- Guides a flat conveyor belt, 6 mm wide and 1.5 mm thick, that carries the edges of circuit boards. The boards may touch only the belt.
- Datum: the outer side face of its ball bearing, a 625 (16 mm outside, 5 mm wide). A spacer 8.4 mm in diameter bears on the inner ring there. At the two ends of the belt this spacer widens to 12 mm, from 0.5 mm outward of the datum.
- The belt's middle runs 2 mm inward of the datum, and its inner side on a 20 mm circle.
- Room: the rail's face is 3 mm outward; the end of a slide bed is 15 mm from the axis.
- Load: about 60 N at the drive's peak, plus the belt's pretension.
- Indoors, dry.
- 1600 a year.

The belt must stay on its track without the idler touching a board. The track is 6.4 mm wide, 0.2 mm free on each side of the belt, between two rims 1 mm thick. The rims stand 1 mm high, so the 1.5 mm belt still rises 0.5 mm above them.

Aluminium 6061 suits a small part with a pressed bearing. It is turned from bar, with track and bearing seat cut in one holding so that the belt runs true.

The bearing goes in from the inward side, into a 15.99 mm seat, against a shoulder at the datum. The shoulder's bore is 13 mm, which leaves 0.5 mm all round the spacer's 12 mm end. The bearing's middle then lies only 0.5 mm from the belt's, so the pull hardly tips it. Two millimetres of metal remain under the track.

Over all, the idler is 8.4 mm long and 22 mm in diameter. It clears the rail by 0.8 mm and the bed by 4 mm.

The model, in build123d:

```python
"""Idler. Z runs outward along the axis; the datum, the bearing's outer side face, lies at z = 1."""

from build123d import *

DOWN = (0, 0, -1)
HANGS = (Align.CENTER, Align.CENTER, Align.MAX)
LEAD_IN = 0.5
SEAT_GRIP = 0.01
BEARINGS = {"608": (8, 22, 7), "625": (5, 16, 5), "6000": (10, 26, 8), "6200": (10, 30, 9), "F6802": (15, 24, 5), "106": (6, 10, 3), "686": (6, 13, 5)}
BELT_VS = (-4, 2)
IDLER_D, IDLER_BORE, IDLER_RIM, IDLER_VS, IDLER_SEAT_V, TRACK_W = 20, 13, 1, (-5.2, 3.2), 1, 6.4


def about(width, middle=0):
    return middle - width / 2, middle + width / 2


def mouths(points, out):
    return Locations(*[Plane(p, z_dir=out) for p in points])


def drilled(points, out, d, depth):
    """Holes from points on a face that looks toward out."""
    with mouths(points, out):
        Cylinder(d / 2, depth, align=HANGS, mode=Mode.SUBTRACT)


def countersunk(points, out, d, top):
    with mouths(points, out):
        Cone(d / 2, top / 2, (top - d) / 2, align=HANGS, mode=Mode.SUBTRACT)


def seat(points, out, d, depth):
    """Bored fits with a lead-in."""
    drilled(points, out, d, depth)
    countersunk(points, out, d, d + 2 * LEAD_IN)


def half_section(points):
    """The outline of a round piece from (diameter, z) points, to revolve about Z."""
    with BuildSketch(Plane.XZ) as section:
        Polygon(*[(d / 2, z) for d, z in points], align=None)
    return section.sketch


TRACK_VS = about(TRACK_W, sum(BELT_VS) / 2)


def groove(floor, rim, ends):
    return [(rim, ends[0]), (floor, ends[0]), (floor, ends[1]), (rim, ends[1])]


rim, bore = IDLER_D + 2 * IDLER_RIM, BEARINGS["625"][1] - SEAT_GRIP
with BuildPart() as idler:
    revolve(half_section([(IDLER_BORE, IDLER_VS[0]), (rim, IDLER_VS[0]), *groove(IDLER_D, rim, TRACK_VS), (rim, IDLER_VS[1]), (IDLER_BORE, IDLER_VS[1])]), Axis.Z)
    seat([(0, 0, IDLER_VS[0])], DOWN, bore, IDLER_SEAT_V - IDLER_VS[0])

result = idler.part
```
